- Small piece at the end of a 3D printer's cable chain, on the moving head. It supports the chain's last link and marks the end of the head's travel to the left.
- Datum: left end of the head's shelf, at its top, on the chain's centre line; x right, y back, z up.
- Shelf: 14 mm thick, back edge at y 14, M3 threads at x 18 and 29, y 0.
- Chain: its end bracket is screwed down through the same two points, underside at z 2.4. The last link, 20 mm wide, runs left from x −2 with its underside at z 2.5.
- At the end of travel, x −19 meets a fixed lug (y −11.5 to −5.4, z −22 to −7) and a home switch's lever (y −4 to 14, z −11).
- The beam's top passes at z −22.
- Stop force: 50 N. One a year.

The chain needs 2.4 mm of packing under its bracket and a support further left. The stop needs a solid face lower down. One L-shaped piece gives both.

Its flat part is 2.4 mm thick and lies between shelf and bracket, held by the bracket's own two M3 screws. It runs on to x −19, so the last link rests on it for 17 mm.

Beyond the shelf the piece thickens downward to 16.4 mm, level with the shelf's underside and 8 mm clear of the beam. This block butts against the shelf's end, so a knock on the stop goes straight into the shelf and not into the screws. It meets the lug over about 5 × 7 mm: 50 N gives 1.4 MPa. The same face presses the switch.

It is PETG, printed solid on its front face, so that the L lies within each layer.

The part in CadQuery (millimetres):

```python
"""Chain ledge, in the whole printer's coordinates: the brief's datum is at x -32, y 85, z 225, with its axes the same way round."""

import cadquery as cq

UP_Y = 130
CLEAR = {2: 2.4, 3: 3.4, 4: 4.5, 5: 5.5, 6: 6.6, 8: 9, 10: 10.6}  # clearance holes
HGW15 = (47, 24, 40, 30, 38, 5, 9)
HGH15 = (34, 28, 40, 26, 26, 4, 5)
BEAM = 20
BEAM_Z = 193
CARRIER_T = 6
CARRIER_BACK = -HGW15[1]
CARRIER_FACE = CARRIER_BACK - CARRIER_T
BEAM_Y = UP_Y + CARRIER_FACE - BEAM / 2
LINK_W = 20
CHAIN_Y = 85
CHAIN_END = (-34, 236)
END_FLOOR = -8.6
END_HOLES = (20, 31)
HEAD_X = (-32, 32)
HEAD_Z = (164, 225)
BRIDGE_Z, BRIDGE_BACK = BEAM_Z + HGH15[0] / 2 + 1, BEAM_Y + BEAM / 2 - 1
LEDGE_X, LEDGE_T = -51, CHAIN_END[1] + END_FLOOR - HEAD_Z[1]


def block(x, y, z):
    """A box between limits."""
    return cq.Workplane("XY", origin=(x[0], y[0], z[0])).box(
        x[1] - x[0], y[1] - y[0], z[1] - z[0], centered=False
    )


CHAIN_END_HOLES = [(CHAIN_END[0] + x, CHAIN_Y) for x in END_HOLES]


def make_chain_ledge():
    # Carries the chain's last link level; its end works the X switch and is the left stop
    wide, top = (CHAIN_Y - LINK_W / 2 - 0.5, BRIDGE_BACK), HEAD_Z[1] + LEDGE_T
    return (
        block((LEDGE_X, CHAIN_END_HOLES[1][0] + 5), wide, (HEAD_Z[1], top))
        .union(block((LEDGE_X, HEAD_X[0]), wide, (BRIDGE_Z, top)))
        .copyWorkplane(cq.Workplane("XY", origin=(0, 0, top)))
        .pushPoints(CHAIN_END_HOLES)
        .hole(CLEAR[3], LEDGE_T)
    )


result = make_chain_ledge()
```
